Track tension on our machine is set by moving the idler wheel, which hangs between two identical legs. Please design the leg. Take the idler's axis as the datum, with x forward.

An axle 58 mm long sits between the legs, with an M10 bolt into each end. Further forward the pair slides through a window 71.2 mm wide and 37.2 mm high in a 6 mm plate. The plate's rear face is at x = 152 in the normal position. The legs move 15 mm back and 45 mm forward from there. A cross plate joins them at the front and takes the tension screw; nothing on the legs may go beyond x = 230.

The track loads each pair with 2,000 N forward and about 500 N down at the axle. Expect wet grit. 480 legs a year.

This is a sliding bar with a wheel bolt at one end, so a flat blank is enough: 6 mm S235, laser cut, with no bends. Two legs outside a 58 mm axle make 70 mm, which leaves 0.6 mm a side in the window. The 36 mm height leaves the same above and below.

The worst bending comes with the fork fully back, when the window is 167 mm from the axle. Each leg takes 250 N down: 250 × 167 / (6 × 36² / 6) = 32 MPa. The forward pull adds little.

The leg reaches 224 mm forward. Fully back, 51 mm still stands ahead of the window, so the cross plate never meets it. Behind the axle it runs on 26 mm, which leaves 20 mm of steel beyond the 11 mm bolt hole. The two rear corners are rounded to 12 mm.

The model, in build123d:

```python
"""Fork leg."""

from build123d import *

CLEAR = {3: 3.4, 4: 4.5, 6: 6.6, 8: 9, 10: 11, 16: 17}  # clearance holes
FORK_H = 36
FORK_T = 6
FORK_R = 12
FORK_L = 224
FORK_TAIL = 26


def outline(*corners):
    """A polygon; a corner with a third number is rounded to that radius."""
    with BuildSketch() as shape:
        with BuildLine():
            Polyline(*[tuple(c)[:2] for c in corners], close=True)
        make_face()
        for x, y, *radius in corners:
            if radius and radius[0]:
                fillet(shape.vertices().sort_by_distance((x, y))[0], radius[0])
    return shape.sketch


with BuildPart() as leg:
    extrude(Plane.XZ * outline((-FORK_TAIL, -FORK_H / 2, FORK_R), (FORK_L, -FORK_H / 2), (FORK_L, FORK_H / 2), (-FORK_TAIL, FORK_H / 2, FORK_R)), amount=FORK_T / 2, both=True)
    with Locations(Plane.XZ):
        Hole(CLEAR[10] / 2)

result = leg.part
```
